This cover keeps spray and sun off the power electronics at a drone's tail. 500 a year.

Datum: floor level under the rotors' centre; x aft, y sideways, z up, in mm.

- Four posts with M4 studs carry it: tops at (345, ±128, 518) and (392, ±44, 498). They are screwed into the cover first; M4 screws from below then hold them to a deck at z 418, and cover and posts lift off together.
- The electronics stand over that deck between x 332 and 388, within y ±107, up to z 477. The deck's outer corners lie at (354, ±138), (398, ±68) and (408, ±36).
- Rubber pads at (232, ±143) with tops at z 563 can steady its front.
- The battery drops in from above. It reaches x 279 over y ±127, and its plug x 332 over y ±52; their upright corners are rounded, by 12 mm on the pack and 14 mm on the plug.
- Cables rise to z 520 between x 310 and 360, within y ±35.
- A radar looks aft below z 383, within y ±28.
- Folded arms pass outside y ±190.
- The frame lies ahead of x 340, up to z 505 at x 200 and z 500 at x 340.

Blades pass at up to 77 Hz; the cover's first natural frequency must lie above that. It must lift off for service.

ASA stands sunlight without paint, and this closed shape with deep skirts suits injection moulding. The wall is 2.5 mm.

The roof is open round the battery, with 4 mm or more to pack and plug, which leaves a wing on each side. The wings press on the rubber pads, so their free ends are held. Four 10 mm bosses hang from the roof to the posts, with seats for M4 brass inserts.

Large flat skirts would ring. A 2 mm web runs from each outer boss down the skirt, and the faceted roof has a shallow channel. I estimate a first mode of 79 Hz, barely above 77 Hz, so it must be measured.

The rear face has two panels sunk 4 mm, formed by a slide with a lifter behind each, and a 70 x 3 mm groove, 0.7 mm deep. Its lower edge stays at or above z 383 in front of the radar.

The part in CadQuery (millimetres):

```python
"""Tail cover."""

import math
import cadquery as cq

DRAFT = 1
WALL = 2.5  # mouldings
TAIL_SIDE = ((196, 370), (200, 565), (285, 559), (345, 541), (402, 517), (418, 503), (421, 370))
TAIL_FACETS = (((200, 165, 566), (200, 177, 554), (345, 177, 524)), ((345, 165, 541), (362, 176, 506), (418, 64, 503)),
               ((362, 176, 506), (418, 64, 503), (421, 66, 370)), ((200, 176, 506), (362, 176, 506), (362, 179, 370)))
TAIL_RIM_SIDE = ((150, 512), (343, 501), (350, 360))
TAIL_RIM_FRONT = ((0, 405), (30, 405), (32, 383), (48, 383), (178, 417))
TAIL_OPENING = ((340, 42), (328, 57), (286, 57), (286, 124), (279, 131), (215, 131), (215, 230))
TAIL_CHANNEL = ((300, 548), (400, 515), 40)
TAIL_PANEL, PANEL_DEPTH, PANEL_BANK, TAIL_LINE = ((62, 407), (78, 476), (88, 484), (162, 481), (162, 431)), 4, 55, (70, 3, 471)
TAIL_RIB, TAIL_RIB_T = ((348.5, 545), (348.5, 520), (353, 516), (377, 415), (392, 415), (392, 545)), 2  # a web from each outer boss down the skirt
COVER_ROUND = 6
BOSS_D = 10
INSERT = (5, 8)
TAIL_DECK_Z = 418
POST_LENGTH = 80
LONG_POST = 100
TAIL_POSTS = ((345, 128), (392, 44))
SIDES = (1, -1)


def tan(degrees):
    return math.tan(math.radians(degrees))


def mirrored(points):
    """A whole outline from its half at positive y."""
    return [*points, *((x, -y) for x, y in reversed(points) if y)]


def turned(points, place):
    """A section (radius, z) revolved about the vertical through a place."""
    return cq.Workplane("XZ", origin=place).polyline(points).close().revolve(360, (0, 0, 0), (0, 1, 0))


def side_faces(points):
    return [((a[0], 0, a[1]), (b[0], 0, b[1]), (a[0], 1, a[1])) for a, b in zip(points, points[1:])]


def both_sides(facets):
    return [tuple((x, side * y, z) for x, y, z in facet) for facet in facets for side in SIDES]


def faceted(facets, inside, radius, wall=0):
    """A convex body round a point, bounded by planes through three corners each, with rounded edges.
    wall: its surface moved inward by so much."""
    inside = cq.Vector(inside)
    core = cq.Workplane("XY").box(2000, 2000, 2000).translate(inside)
    for a, b, c in ([cq.Vector(p) for p in facet] for facet in facets):
        out = (b - a).cross(c - a).normalized()
        out = out * math.copysign(1, out.dot(a - inside))
        beyond = cq.Plane(a - out * radius, normal=out)
        core = core.cut(cq.Workplane(beyond).box(5000, 5000, 5000, centered=(True, True, False)))
    hollow = core.solids().val().shell([], radius - wall)
    skin = max(hollow.Shells(), key=lambda s: s.BoundingBox().DiagonalLength)
    return cq.Workplane(obj=cq.Solid.makeSolid(skin))


def channel(row, wall):
    """The cutter of a shallow channel along a cover's top."""
    (x0, z0), (x1, z1), half = row
    floor = ((x0, z0 + 60), (x0, z0), (x1, z1), (x1 + 40, z1 + 60), (x0, z0 + 60))
    banks = both_sides([((x0, half, z0), (x1, half, z1), (x1, half + 30, z1 + 30))])
    return faceted(side_faces(floor) + banks, ((x0 + x1) / 2, 0, max(z0, z1) + 20), 5, -wall)


def recess(floor, points, bank, wall):
    """The cutter of a recess in an end face: its outline (y, z) lies on a floor whose normal points out, and its banks lean by bank from that normal."""
    out, origin = floor.zDir, floor.origin
    corners = [cq.Vector(origin.x - (out.y * (y - origin.y) + out.z * (z - origin.z)) / out.x, y, z) for y, z in points]
    middle = sum(corners, cq.Vector()) * (1 / len(corners))
    facets = [corners[:3], [p + out * 60 for p in corners[:3]]]
    for a, b in zip(corners, corners[1:] + corners[:1]):
        away = (b - a).cross(out).normalized()
        facets.append((a, b, a + out + away * math.copysign(tan(bank), away.dot(a - middle))))
    return faceted(facets, middle + out * 20, 2, -wall)


def tail_panel_floor():
    a, b, c = (cq.Vector(p) for p in TAIL_FACETS[2])
    out = (b - a).cross(c - a).normalized()
    return cq.Plane(a - out * PANEL_DEPTH, normal=out)


def tail_hull(wall):
    return faceted(side_faces([*TAIL_SIDE, TAIL_SIDE[0]]) + both_sides(TAIL_FACETS), (300, 0, 450), COVER_ROUND, wall)


def tail_body(wall):
    panel = recess(tail_panel_floor(), TAIL_PANEL, PANEL_BANK, wall)
    return tail_hull(wall).cut(channel(TAIL_CHANNEL, wall)).cut(panel).cut(panel.mirror("XZ"))


def under_rim(side_line, front_line, reach=600):
    """All that lies below a cover's rim; beyond its ends the rim runs on level."""
    side = [(-reach, side_line[0][1]), *side_line, (reach, side_line[-1][1])]
    front = [*front_line[1:], (reach, front_line[-1][1])]
    front = [*((-y, z) for y, z in reversed(front)), *front]
    ends = [(reach, 0), (-reach, 0)]
    across = cq.Workplane("XZ").polyline([*side, *ends]).close().extrude(reach, both=True)
    along = cq.Workplane("YZ").polyline([*front, *ends]).close().extrude(reach, both=True)
    return across.union(along)


def post_length(x, y):
    return LONG_POST if (x, abs(y)) == TAIL_POSTS[0] else POST_LENGTH


def cover_bosses(middle, inner, posts, deck_z):
    """They hang from the roof, each with a seat for a brass insert, and stand on the posts."""
    bosses, pins = cq.Workplane("XY"), cq.Workplane("XY")
    r, seat = BOSS_D / 2, INSERT[0] / 2
    for x, y in mirrored(posts):
        place = (x, y, deck_z + post_length(x, y))
        bosses.add(turned([(0, 0), (r, 0), (r + 60 * tan(DRAFT / 2), 60), (0, 60)], place).intersect(middle))
        pins.add(turned([(0, 0), (seat, 0), (seat, INSERT[1]), (seat - 0.5, 60), (0, 60)], place).intersect(inner))
    return [boss.cut(pin) for boss, pin in zip(bosses.solids().all(), pins.solids().all())]


def cover_opening(opening, beyond):
    points = mirrored([*opening, (beyond, opening[-1][1])])
    return cq.Workplane("XY", origin=(0, 0, 300)).polyline(points).close().extrude(450)


def tail_ribs(middle):
    """These and the wings' pads are meant to keep the cover's first mode above the blades' passing at top speed, 77 Hz; that is still to be measured."""
    (front, top), (back, low), y, knee = TAIL_RIB[0], TAIL_RIB[-2], TAIL_POSTS[0][1], TAIL_DECK_Z + POST_LENGTH - 8

    def plan(flare):
        return [(x, y + way * (TAIL_RIB_T / 2 + flare - (back - x) * tan(DRAFT / 2)))
                for way in SIDES for x in (front - flare, back + flare)[::way]]

    upper = (
        cq.Workplane("XY", origin=(0, 0, knee))
        .polyline(plan(0)).close()
        .workplane(offset=top - knee)
        .polyline(plan((top - knee) * tan(DRAFT * 0.6))).close()
        .loft()
    )
    return (
        cq.Workplane("XY", origin=(0, 0, low))
        .polyline(plan(0)).close()
        .extrude(knee - low)
        .union(upper)
        .mirror("XZ", union=True)
        .intersect(cq.Workplane("XZ").polyline(TAIL_RIB).close().extrude(2 * y, both=True))
        .intersect(middle)
    )


middle = tail_body(WALL / 2)
tail = (
    tail_body(0)
    .cut(tail_body(WALL))
    .cut(under_rim(TAIL_RIM_SIDE, TAIL_RIM_FRONT))
    .cut(cover_opening(TAIL_OPENING, 150))
)
for boss in cover_bosses(middle, tail_body(WALL + 0.5), TAIL_POSTS, TAIL_DECK_Z):
    tail = tail.union(boss)
tail = tail.union(tail_ribs(middle))

wide, high, z = TAIL_LINE
line = cq.Workplane("YZ", origin=(TAIL_SIDE[-2][0], 0, z)).slot2D(wide, high).extrude(WALL)

result = tail.cut(line)
```
